Two square steel uprights, 70 by 70 by 4 mm, brace the mast of a seabed drilling rig. Each needs a foot, welded to its lower end, by which it can be screwed to the rig's floor and taken off again. About the upright's axis the floor has four M12 threads at 53 mm each way, and a 24 mm hole in the middle through which the tube floods and drains. Drilling torque on the mast can push an upright sideways with 2 kN, 310 mm above the floor. Ten feet a year are needed, for work in seawater.

A flat square plate does this, laser-cut from S355 so that it welds to the tube. Its side of 140 mm leaves 17 mm from each screw to the edge. The screws stand diagonally off the tube's corners, and between a corner, even a sharp one, and an 18 mm screw head 16 mm remain, for the weld and the key.

The push gives 2 kN x 310 mm = 620 N m, which two screws 106 mm from the other pair hold with 2.9 kN each. On an 18 mm arm the pair bends the 12 mm plate, counted only over the tube's 70 mm, to about 63 MPa.

The screw holes are 13.5 mm, which takes up some of the welded frame's error. The 24 mm hole in the middle continues the floor's, because a closed tube would be crushed at depth.

CAD program (CadQuery, mm):

```python
"""Ladder foot."""

import cadquery as cq

CLEAR = {3: 3.4, 4: 4.5, 5: 5.5, 6: 6.6, 8: 9, 10: 11, 12: 13.5, 16: 17.5, 20: 21}  # clearance holes by thread
FLOOD_D = 24  # tubes have an open end or a flood hole, so that the sea fills them and does not crush them


def corners_of(a, b, centre=(0, 0)):
    return [(centre[0] + i * a, centre[1] + j * b) for i in (-1, 1) for j in (-1, 1)]


RING_T = 12
LADDER_FOOT = 140
LADDER_BOLT = 53


foot = (
    cq.Workplane("XY")
    .box(LADDER_FOOT, LADDER_FOOT, RING_T, centered=(True, True, False))
    .edges("|Z")
    .fillet(12)
    .faces(">Z")
    .workplane(origin=(0, 0, RING_T))
    .pushPoints(corners_of(LADDER_BOLT, LADDER_BOLT))
    .hole(CLEAR[12])
    .faces(">Z")
    .workplane(origin=(0, 0, RING_T))
    .hole(FLOOD_D)
)

result = foot
```
